The encoders of a ceiling robot keep their turn counts from two AA-size cells on a small board in the base. We need the lid that closes the battery opening and carries that board, so that both lift out together.

Datum is the opening's centre. The opening is 84 x 49 mm, in an aluminium roof 8 mm thick. Four M3 threads are at ±47, ±18. The lid must lie flush; a recess up to 4 mm deep can be cut for it, within 110 x 64 mm, between a connector and the roof's edge. At the +x end the roof has a finger scallop, 16 mm across and 5.5 mm deep, centred 57 mm from the datum.

The board is 80 x 46 x 1.6 mm, with M3 holes at ±35, ±18. It hangs 10 mm below the lid's top face. Board and cells weigh under 100 g. Indoor use, opened by a fitter from above.

The load is only a board and two cells, so a flat plate is enough: 3 mm 5052 sheet, laser cut and painted, 104 x 56 mm with 6 mm corners. It laps the opening by 10 mm at the ends, where the screws are, and by 3.5 mm along the sides. The roof's scallop reaches 3 mm under one end, so a fingertip can lift the lid once its screws are out.

At 3 mm the plate takes an M3 countersink, which is 1.7 mm deep, so the screw heads lie flush as well.

Four 4.2 mm holes at ±35, ±18 take clinch standoffs 10 mm long. They start at the lid's top face and hold the board 7 mm below its underside. No screw for the board shows outside, and the fitter handles lid, board and cells as one unit.

The part in build123d (millimetres):

```python
"""Battery hatch."""

import functools
import math
from typing import NamedTuple
from build123d import *

class Holes(NamedTuple):
    """A pattern of like holes: "drill", "tap", "ream" or "bore", entering at points along a direction."""
    kind: str
    d: float
    at: list
    into: tuple
    depth: float
    through: bool = False
    head: tuple = ()    # counterbore: diameter, depth
    sink: float = 0     # countersink or lead-in, across


DOWN = (0, 0, -1)
PITCH = {3: 0.5, 4: 0.7, 5: 0.8, 6: 1.0, 8: 1.25}
CLEAR = {3: 3.4, 4: 4.5, 5: 5.5, 6: 6.6}
LID_T = 3
WINDOW_R = 6
BATTERY_HATCH = (104, 56)
BATTERY_SCREW = (47, 18)
CLINCH_D = 4.2
BOARD_HOLES = [(x, y) for x in (-35, 35) for y in (18, -18)]


def four(half, z, x=0, y=0):
    return [(x + a * half[0], y + b * half[1], z) for a in (-1, 1) for b in (1, -1)]


def sunk(d, at, into, depth):
    return Holes("drill", CLEAR[d], at, into, depth, True, sink=2.24 * d)


def board_posts(z):
    return [(x, y, z) for x, y in BOARD_HOLES]


BATTERY_HATCH_HOLES = [sunk(3, four(BATTERY_SCREW, LID_T), DOWN, LID_T), Holes("drill", CLINCH_D, board_posts(LID_T), DOWN, LID_T, True)]
piece = functools.cache


def chamfered(profile):
    """(diameter, z[, chamfer]) corners of a turned section, as (radius, z) points."""
    corners = [Vector(p[0] / 2, p[1]) for p in profile]
    points = []
    for k, (corner, p) in enumerate(zip(corners, profile)):
        beside = corners[k - 1], corners[(k + 1) % len(corners)]
        points += [corner + (other - corner).normalized() * p[2] for other in beside] if len(p) > 2 else [corner]
    return [(p.X, p.Y) for p in points]


def half_section(profile):
    with BuildSketch(Plane.XZ) as section:
        with BuildLine():
            Polyline(chamfered(profile), close=True)
        make_face()
    return section.sketch


def turn(profile, mode=Mode.ADD):
    revolve(half_section(profile), Axis.Z, mode=mode)


def pilot_drill(holes):
    """Diameter and full depth of the drill that goes before a tap or reamer."""
    if holes.kind == "tap":
        return holes.d - PITCH[holes.d], holes.depth + 2 * PITCH[holes.d]
    return holes.d - 0.2, holes.depth + 0.6


def drill(patterns):
    """Cuts hole patterns into the part that is being built."""
    for holes in patterns:
        profile = [(0, 0)]
        if holes.head:
            profile += [(holes.head[0], 0), (holes.head[0], -holes.head[1]), (holes.d, -holes.head[1])]
        else:
            profile += [(holes.sink, 0), (holes.d, (holes.d - holes.sink) / 2)] if holes.sink else [(holes.d, 0)]
        profile += [(holes.d, -holes.depth)]
        if holes.through or holes.kind == "bore":
            profile += [(0, -holes.depth)]
        else:
            d, depth = pilot_drill(holes)
            profile += [(d, -holes.depth), (d, -depth), (0, -depth - d / 2 * math.tan(math.radians(20)))]
        with BuildPart(mode=Mode.PRIVATE) as cutter:
            turn(profile)
        with Locations(*[Plane(p, z_dir=-Vector(holes.into)).location for p in holes.at]):
            add(cutter.part, mode=Mode.SUBTRACT)


def rounded(size, r, at=(0, 0), z=0):
    with BuildSketch(Plane.XY.offset(z)) as sketch:
        with Locations(at):
            RectangleRounded(*size, r)
    return sketch.sketch


@piece
def make_battery_hatch():
    """Lifts out with the board and its cells."""
    with BuildPart() as hatch:
        extrude(rounded(BATTERY_HATCH, WINDOW_R), LID_T)
        drill(BATTERY_HATCH_HOLES)
    return hatch.part


result = make_battery_hatch()
```
